The open lower half of a gear case turns about a vertical axis at up to 113 rpm under a floor grinder, with oil inside and concrete slurry outside; 120 are needed a year. Heights count from its underside: 72 × 17 mm bearings start at 3 mm, one on the axis and four at 270 mm from it, 90 degrees apart, each closed from below by a cap with four M6 screws on an 88 mm circle; four idler pins with 30 mm feet and M10 screws from below sit at (±108, 0) and ±(89.1, 134.7), their collars at 25 mm; three M16 × 1.5 oil plugs go in from below, two at 320 mm from the axis and one at 125 mm; gears start at 27 mm and reach 368 mm from the axis; a lid closes the case at 94 mm with twelve M8 screws and two 8 mm dowels on a 794 mm circle. One spindle may push up with 2.3 kN, and a fixed wall with screw bosses leaves a clear bore of 838 mm round it all.

Five bearing seats, four pin seats and an oil-tight wall in one piece suit a sand casting. A356 casts well and weighs a third of steel. But wet concrete slurry is alkaline and eats bare aluminium. So the outside gets two-part epoxy paint after machining, with the bearing seats, the threads, the countersinks for the pins' screws and the faces under caps, plugs and lid masked. Bare edges that still show round caps, plugs and screw heads are touched up once these are in.

The pan has a 10 mm floor, and its wall tapers from 15 mm to 10 mm at the rim with 1.5 degrees of draft. Inside, it leaves 9 mm round the gears. Bosses rise to 25 mm, where the pins' collars sit and the gears still clear by 2 mm. Each bearing goes in from below against a 5 mm lip, which 2.3 kN loads with 2,300 / (π × 72 × 5) = 2 MPa in shear.

The lid's screws sit in round columns outside the wall. That keeps them outside the O-ring groove in the rim, so no screw hole leaks. The columns reach 410 mm, 9 mm inside the clear bore. Three threaded bosses take oil plugs. Underside, rim and boss tops carry stock and are milled.

CAD program (CadQuery, mm):

```python
"""Drum. z counts from the ground floor, so the drum's underside is at z = 72."""

import math
import cadquery as cq

CLEAR = {3: 3.4, 4: 4.5, 5: 5.5, 6: 6.6, 8: 9, 10: 11, 12: 13.5, 16: 18.5}


def polar(r, angle):
    return r * math.cos(math.radians(angle)), r * math.sin(math.radians(angle))


def circle_of(r, count, start=0):
    return [polar(r, start + 360 * k / count) for k in range(count)]


def step(point, length, angle):
    return point[0] + polar(length, angle)[0], point[1] + polar(length, angle)[1]


def bearing_to(a, b):
    return math.degrees(math.atan2(b[1] - a[1], b[0] - a[0]))


MODULE = 4
Z_INPUT = 20
Z_IDLER = 34
Z_SPINDLE = 47
IDLER_R = MODULE * (Z_INPUT + Z_IDLER) / 2
SPINDLE_R = IDLER_R + MODULE * (Z_IDLER + Z_SPINDLE) / 2
SPINDLES = circle_of(SPINDLE_R, 4)
SPAN, PAIR, REACH = math.hypot(IDLER_R, SPINDLE_R), MODULE * Z_IDLER, SPINDLE_R - IDLER_R
REVERSER = step((IDLER_R, 0), PAIR, bearing_to((IDLER_R, 0), SPINDLES[1]) - math.degrees(math.acos((PAIR**2 + SPAN**2 - REACH**2) / (2 * PAIR * SPAN))))
IDLERS = [(IDLER_R, 0), REVERSER, (-IDLER_R, 0), (-REVERSER[0], -REVERSER[1])]  # idler k drives spindle k
DRAFT, GATE_FLAT, GATE_H = 1.5, 1.5, 14  # the flat is where the gate is milled off
DRUM_Z, DRUM_FLOOR, BOSS_TOP, RIM_Z = 72, 82, 97, 166
DRUM_R, DRUM_IN_R, RING_R = 392, 377, 384.5
RING_GROOVE = (4, 2.3)  # grooves for O-rings: width, depth
LID_SCREWS, LID_DOWELS = circle_of(397, 12, 15), circle_of(397, 2, 60)
PLUGS = [*circle_of(320, 2, 135), polar(125, 135)]
CAP_SCREWS = circle_of(44, 4, 45)
CAP_SPIGOT = 3
IDLER_FOOT = 8
ORIGIN = [(0, 0)]


def up(z):
    return cq.Workplane("XY", origin=(0, 0, z))


def down(z):
    """A face that looks down; x stays as it is, and y is reversed."""
    return cq.Workplane(cq.Plane((0, 0, z), (1, 0, 0), (0, 0, -1)))


def flipped(spots):
    return [(x, -y) for x, y in spots]


def around(centres, spots):
    return [(a + x, b + y) for a, b in centres for x, y in spots]


def posts(z, spots, d, height, draft):
    cone = cq.Solid.makeCone(d / 2, d / 2 - height * math.tan(math.radians(draft)), height)
    return up(z).pushPoints(spots).eachpoint(lambda loc: cone.moved(loc), True)


B6207 = (35, 72, 17)


def taper(height):
    return height * math.tan(math.radians(DRAFT))


def drum_casting():
    """Open pan with a boss under each shaft."""
    pan = (
        cq.Workplane("XZ")
        .polyline([
            (0, DRUM_Z),
            (DRUM_R, DRUM_Z),
            (DRUM_R - taper(RIM_Z - DRUM_Z), RIM_Z),
            (DRUM_IN_R + taper(RIM_Z - DRUM_FLOOR), RIM_Z),
            (DRUM_IN_R, DRUM_FLOOR),
            (0, DRUM_FLOOR),
        ])
        .close()
        .revolve(360, (0, 0, 0), (0, 1, 0))
        .edges("%CIRCLE")
        .edges(cq.selectors.RadiusNthSelector(0))
        .fillet(6)
    )
    part = pan.union(posts(DRUM_Z, LID_SCREWS + LID_DOWELS, 26, RIM_Z - DRUM_Z, DRAFT))
    for spots, d in ((SPINDLES + ORIGIN, 112), (IDLERS, 56), (PLUGS, 36)):
        part = part.union(posts(DRUM_FLOOR, spots, d, BOSS_TOP - DRUM_FLOOR, 10))
    # a fillet at the foot of each boss
    feet = cq.selectors.BoxSelector((-350, -350, DRUM_FLOOR - 1), (350, 350, DRUM_FLOOR + 1), boundingbox=True)
    return part.edges(feet).fillet(4)


def make_drum():
    """Epoxy paint outside, after machining; seats, threads, countersinks and the faces under caps, plugs and lid are masked."""
    width, depth = RING_GROOVE
    gate = cq.Workplane("XY").box(GATE_FLAT, 80, GATE_H, centered=(False, True, False)).translate((DRUM_R - GATE_FLAT, 0, DRUM_Z))
    return (
        drum_casting()
        .copyWorkplane(down(DRUM_Z))
        .pushPoints(SPINDLES + ORIGIN)
        .cboreHole(62, B6207[1], CAP_SPIGOT + B6207[2])
        .copyWorkplane(down(DRUM_Z))
        .pushPoints(around(SPINDLES + ORIGIN, CAP_SCREWS))
        .hole(6, 19)
        .copyWorkplane(up(BOSS_TOP))
        .pushPoints(IDLERS)
        .hole(30, IDLER_FOOT)
        # countersunk screws, ISO 10642
        .copyWorkplane(down(DRUM_Z))
        .pushPoints(flipped(IDLERS))
        .cskHole(CLEAR[10], 2 * 1.12 * 10, 90)
        .copyWorkplane(up(BOSS_TOP))
        .pushPoints(PLUGS)
        .hole(16)
        .copyWorkplane(up(RIM_Z))
        .pushPoints(LID_SCREWS)
        .hole(8, 22)
        .copyWorkplane(up(RIM_Z))
        .pushPoints(LID_DOWELS)
        .hole(8, 14)
        .cut(gate)
        .copyWorkplane(up(RIM_Z))
        .circle(RING_R + width / 2)
        .circle(RING_R - width / 2)
        .cutBlind(-depth)
    )


result = make_drum()
```
